In a fireplace bellows, this piece fills the nose above the fixed lower board, carries air to the nozzle and gives the hinge its fixed side. Measured from the hinge line (x = 0, handles toward +x) and the lower board's underside (z = 0), its seat is flat at z = 9 from x = -38 to the hinge. The seat is 30.3 mm wide in front, widening 8° a side to x = -21, then 34° a side. From x = -1 rearward the lower board's top is at z = 12, but a channel in it, 22 mm wide with its floor at z = 9, leads the air forward from x = 26. A metal nozzle slides over the front 15 mm; its inner roof is at z = 22.1 at x = -38 and rises 3.5° rearward. The moving board starts at x = 1, its top at z = 25.3 and rising 6.5°; a flexible strip joins the two tops. A nail from above at x = -30 reaches down to z = 14.2. The nozzle's outlet is 55 mm², and must stay the narrowest point. Yearly need: 30,000. The maker's cutter works only from above.

Plywood suits a small block that must take glue, nails and staples. It stands 16.0 mm high at the rear, so it comes from 18 mm stock.

The air passage is a groove 22 mm wide and 4.5 mm high, cut into the glue face. A cutter reaches it there from above with the block turned over, and the lower board closes it. Its 99 mm² is 1.8 times the outlet. The roof at z = 13.5 passes 0.7 mm under the nail's point, and the side walls are still 4.2 mm thick at the front.

The outline follows the seat. The top rises at 3.5° under the nozzle, with 0.2 mm left for adhesive, then at 6.5° from x = -18 to meet the line of the moving board. The rear face is square at x = -1, which leaves a 2 mm hinge gap.

CAD program (CadQuery, mm):

```python
"""Nose block."""

from math import cos, radians, tan
import cadquery as cq

PLY = 12
BELLY_X, BELLY_W, BELLY_R = 86, 155, 60
FLANK = 34  # angle of the outline before the belly
CLOSED_GAP = 2.2
HINGE_GAP = 2
NOSE_X = -38
THROAT_R = 8
KNEE_X = -18
RAKE = 6.5
REBATE = 3  # seat of the nose block
PASSAGE_W = 22
PASSAGE_H = 4.5
STEEL = 0.5
TIP_X, TIP_W, TIP_H, NOZZLE_Z = -117, 9.5, 7.5, 14
SPREAD, RISE = 8, 3.5  # taper of each side, and of top and bottom
GLUE = 0.2
TOP = 2 * PLY + CLOSED_GAP


def slope(angle):
    return tan(radians(angle))


def nozzle_y(x):
    return TIP_W / 2 + (x - TIP_X) * slope(SPREAD)


def nozzle_z(x, inset=0):
    return NOZZLE_Z + TIP_H / 2 - inset + (x - TIP_X) * slope(RISE)


def flank_y(x):
    return BELLY_W / 2 - BELLY_R + BELLY_R / cos(radians(FLANK)) + (x - BELLY_X) * slope(FLANK)


def deck_z(x):
    return nozzle_z(KNEE_X, STEEL + GLUE) + (x - KNEE_X) * slope(RAKE)


back = -HINGE_GAP / 2
seat = PLY - REBATE
throat = (nozzle_y(0) - STEEL - GLUE - flank_y(0)) / (slope(FLANK) - slope(SPREAD))

side = [
    (NOSE_X, nozzle_y(NOSE_X) - STEEL - GLUE),
    (throat, flank_y(throat)),
    (back, flank_y(back)),
]
topside = [(NOSE_X, nozzle_z(NOSE_X, STEEL + GLUE)), (KNEE_X, deck_z(KNEE_X)), (back, deck_z(back))]

# A side view (x, z), drawn right across the width.
profile = (
    cq.Workplane("XZ")
    .polyline([*topside, (back, seat), (NOSE_X, seat)])
    .close()
    .extrude(BELLY_W, both=True)
)

passage = (
    cq.Workplane("YZ")
    .center(0, seat + PASSAGE_H / 2)
    .rect(PASSAGE_W, PASSAGE_H)
    .extrude(NOSE_X)
)

result = (
    cq.Workplane("XY")
    .polyline([*side, *[(x, -y) for x, y in reversed(side)]])
    .close()
    .extrude(TOP)
    .edges("|Z and (not <X) and (not >X)")
    .fillet(THROAT_R)
    .intersect(profile)
    .cut(passage)
)
```
